This is the lower half of a water-cooled stage in a 2.45 GHz plasma reactor, 20 a year. Heights count up from its underside. There it sits on a quartz ring, Ø110/82, with a 0.5 mm pad (Ø90/82) between them and an O-ring 92 × 3.53 as vacuum seal. A copper stem, Ø22 with a 14 mm bore, ends at height 0 and pulls down with 3.1 kN. The upper half, Ø188 with a 160 mm water space, joins at height 10. A separate disc, Ø136 × 4, lies between the halves from height 9 to 13; water at 3 bar flows outward above it and must return beneath it into the stem, round a 10 mm feed tube. Microwaves run along the underside from the stem to the rim. All joints stay vacuum-tight.

Microwave current, heat and vacuum brazing all point to OFHC copper. The piece is turned from bar, and the O-ring groove with it, so that the tool marks run round with the ring; marks across it, as a mill leaves them, would leak. The waterways are milled.

Below the disc's seat lie a ring channel, eight spokes 12 wide and 3 deep, and a Ø44 hub. The spokes offer 8 × 36 = 288 mm², against 75 mm² between feed tube and stem, so they don't throttle the return. The lands between them carry the disc and can be brazed to it. That ties the halves together against 0.4 MPa × π/4 × 160² = 8 kN, water against vacuum.

The groove is 2.3 mm deep, since the pad adds 0.5, and leaves 3.7 mm of copper under the water. A Ø81.4 spigot centres the quartz ring.

A neck reaches 14 mm down the stem. Its brazed joint of π × 22 × 14 = 970 mm² sees 3.2 MPa. The neck widens upwards as a cone, and the lower rim has a 9 mm radius, so that the field doesn't crowd at a sharp edge.

The model, in OpenSCAD:

```openscad
// Stage bottom.

$fn = 240;
eps = 0.01;

WINDOW_SEAL = [92, 3.53];
SQUEEZE = 0.79;  // groove depth in cords
GROOVE_WIDE = 1.25;  // groove width in cords
PAD_T = 0.5;
QUARTZ = [110, 82, 25];  // it stands in a node of the field
STAGE_R = 94;
STAGE_BOTTOM_T = 10;
BAFFLE_R = 68;
STAGE_WATER_R = 80;
WATERWAY_DEEP = 3;
BAFFLE_SEATS = [1, 3];  // how deep the baffle lies in the bottom and in the top
STEM_D = 22;
STEM_BORE = 14;

spigot = QUARTZ[1] / 2 - 0.3;
rim_r = 9;

function gland_depth(seal) = round(SQUEEZE * seal[1] * 20) / 20;

module block(wide, long, z0, z1) {
    translate([-wide / 2, -long / 2, z0])
        cube([wide, long, z1 - z0]);
}

module disc(d, z0, z1, inside = 0) {
    translate([0, 0, z0])
        linear_extrude(z1 - z0)
            difference() {
                circle(d = d);
                if (inside > 0)
                    circle(d = inside);
            }
}

// Face gland under the plane at which the mate bears; the ring hugs its inner wall.
module seal_groove(seal) {
    disc(round((seal[0] + 2 * GROOVE_WIDE * seal[1]) * 10) / 10,
         -gland_depth(seal), 0, inside = seal[0] - 0.2);
}

// Eight spokes between the hub and a ring round the baffle's rim.
module stage_waterways(z0, z1) {
    disc(2 * STAGE_WATER_R, z0, z1, inside = 2 * BAFFLE_R - 2);
    for (k = [0:3])
        rotate([0, 0, 45 * k])
            block(2 * BAFFLE_R + 6, 12, z0, z1);
    disc(44, z0, z1);
}

module body() {
    rotate_extrude()
        polygon(concat(
            [[STEM_BORE / 2, STAGE_BOTTOM_T], [STAGE_R, STAGE_BOTTOM_T]],
            // rounded lower rim
            [for (i = [0:24])
                let (a = -90 * i / 24)
                [STAGE_R - rim_r + rim_r * cos(a), rim_r + rim_r * sin(a)]],
            [[spigot, 0], [spigot, -2], [26, -2], [15, -14],
             [STEM_D / 2 + 0.03, -14], [STEM_D / 2 + 0.03, 0], [STEM_BORE / 2, 0]]
        ));
}

difference() {
    body();
    translate([0, 0, -PAD_T])
        rotate([180, 0, 0])
            seal_groove(WINDOW_SEAL);
    disc(2 * STAGE_WATER_R, STAGE_BOTTOM_T - BAFFLE_SEATS[0], STAGE_BOTTOM_T + eps);
    stage_waterways(STAGE_BOTTOM_T - BAFFLE_SEATS[0] - WATERWAY_DEEP, STAGE_BOTTOM_T + eps);
}
```
